A sewer crawler's rear wheels are driven by a roller chain on each side. This part takes up the slack in the lower run; one sits near each sprocket.

Datum: the nearer sprocket's axis, x toward the other axle, z up, depth from the hull wall.

- Chain: 6 mm pitch, plates 5 mm high, 6.3 mm wide overall, centred 4.7 mm from the wall. Sprockets have 16 teeth and stand 351 mm apart.
- The new chain is one pitch too long. The pair must absorb that, then 8 mm of wear.
- The wall has two M6 threads, at x 76 and 96, z -7.9.
- Room: a cover 9.5 mm from the wall, a cavity floor at z -19.5, and a guide strip above the chain at z 9.2.
- In reverse this run pulls up to 1.04 kN.
- Greased and enclosed; adjusted by hand.
- 800 a year.

The chain slides over this part, so I make it a greased shoe of phosphor bronze, milled from plate in two set-ups. It is 84 x 22 x 9 mm with round ends of 11 mm radius, over which the chain bends. Its top lies at z 3.1, so the chain passes 1.1 mm under the guide strip.

A 6.6 mm slot lets the shoe slide 40 mm toward its sprocket. That steepens the bend, and two shoes together take up about 8 mm. A channel 11.5 mm wide and 4.5 mm deep sinks the button heads of the M6 screws, which are 3.3 mm high, clear of the cover.

With a worn chain the bend reaches 43 degrees, and the shoe takes 2 x 1.04 x sin 21.5° = 0.76 kN. That load bears on the round end, 42 mm beyond the nearer screw, so if the shoe slips, it tips. The slot's play on the screws would let that end drop 0.3 + 42 x 0.6 / 20 = 1.6 mm, but it comes to rest on the cavity floor after 0.6 mm. Along the slot, only the screws' friction holds it, against 1.04 x (1 - cos 43°) = 0.28 kN.

CAD program (FreeCAD, mm):

```python
"""Chain tensioner. A greased shoe that lifts the lower run. Slid toward their sprockets, the two of a side take up 8 mm, 1% of the chain.
The origin is on the hull wall, in the centre of the round end nearer the sprocket: with a new chain, 74 mm along from the sprocket's axis and 7.9 mm below it. Here y is upright and z is the depth from the wall"""

import FreeCAD as App
import Part
from FreeCAD import Vector

SHOE_R = 11
SHOE_T = 9
SHOE_WEB = 4.5
SHOE_L = 62
CLEARANCE = {2: 2.2, 2.5: 2.7, 3: 3.4, 4: 4.5, 5: 5.5, 6: 6.6}


def slot(z, radius):
    """The outline round two circles."""
    at_a = [Vector(0, radius, z), Vector(-radius, 0, z), Vector(0, -radius, z)]
    at_b = [Vector(SHOE_L, -radius, z), Vector(SHOE_L + radius, 0, z), Vector(SHOE_L, radius, z)]
    edges = [Part.Arc(*at_a), Part.LineSegment(at_a[2], at_b[0]), Part.Arc(*at_b), Part.LineSegment(at_b[2], at_a[0])]
    return Part.Face(Part.Wire([edge.toShape() for edge in edges]))


shoe = slot(0, SHOE_R).extrude(Vector(0, 0, SHOE_T))
shoe = shoe.cut(slot(SHOE_WEB, 5.75).extrude(Vector(0, 0, SHOE_T - SHOE_WEB)))
shoe = shoe.cut(slot(0, CLEARANCE[6] / 2).extrude(Vector(0, 0, SHOE_WEB)))

result = shoe.removeSplitter()
Part.show(result)
```
